- One of four rods on which a gripper's cup plate slides up by 20 mm and hangs when lifted.
- Datum: the flat bottom of the bore in its aluminium foot. The bore is 19.97 mm wide and 25.6 mm deep. An M10 × 25 screw comes up through 5.9 mm of the foot's floor.
- Ball bushing for a 20 h6 shaft, from 72 to 114 mm above the datum with the plate down; the plate then moves up 20 mm.
- On the bushing lies a 2 mm rubber washer. A 3 mm steel disc rests on it and on the rod's end, held by a 2.5 mm lock washer and an M10 × 25 screw.
- Loads: 220 N pull; 5.3 N m bending at the bushing.
- Cardboard dust; no regular oiling.
- 400 a year.

Balls run straight on this surface, so it must be hard, round and rust-free. Hardened, ground and chromed 20 h6 shafting is sold that way, and only its ends need work.

The length follows from the stack: 114 mm to the bushing's top and 2 mm for the rubber give 116 mm. The disc then clamps on steel while it just rests on the washer.

Both ends are tapped M10, 22 mm deep, in the soft core under the hardened skin. The screws reach 19.1 mm in below and 19.5 mm above, so neither bottoms. As the ends are alike, the rod can't be fitted upside down. A 1 mm chamfer leads it into the foot's press fit and the bushing.

Bending is light: 5300 N mm / 736 mm³ = 7 MPa, with the thread's hole taken off.

The model, in FreeCAD:

```python
"""Guide rod. Both ends are alike; z = 0 is its top."""

import FreeCAD as App
import Part
from FreeCAD import Vector

M10 = (10, 1.5, 8.5)  # d, pitch, core
RUN_ON = 2  # pitches of core hole under a blind thread
DRILL_POINT = 0.3  # height of a 118 degree point, in diameters
ROD_D, ROD_L, ROD_CHAMFER = 20, 116, 1  # hardened, chromed 20 h6 shafting
ROD_TAP = 22
UP = Vector(0, 0, 1)


def drilled(d, depth):
    point = DRILL_POINT * d
    hole = Part.makeCylinder(d / 2, depth, Vector(0, 0, -depth))
    return hole.fuse(Part.makeCone(0, d / 2, point, Vector(0, 0, -depth - point)))


def tapped(thread, depth):
    d, pitch, core = thread
    hole = Part.makeCylinder(d / 2, depth, Vector(0, 0, -depth))
    return hole.fuse(drilled(core, depth + RUN_ON * pitch)).removeSplitter()


rod = Part.makeCylinder(ROD_D / 2, ROD_L, Vector(0, 0, -ROD_L))
rod = rod.makeChamfer(ROD_CHAMFER, [e for e in rod.Edges if isinstance(e.Curve, Part.Circle)])
top_hole = tapped(M10, ROD_TAP)
bottom_hole = top_hole.mirror(Vector(0, 0, -ROD_L / 2), UP)
rod = rod.cut(top_hole).cut(bottom_hole)

result = rod
Part.show(result)
```
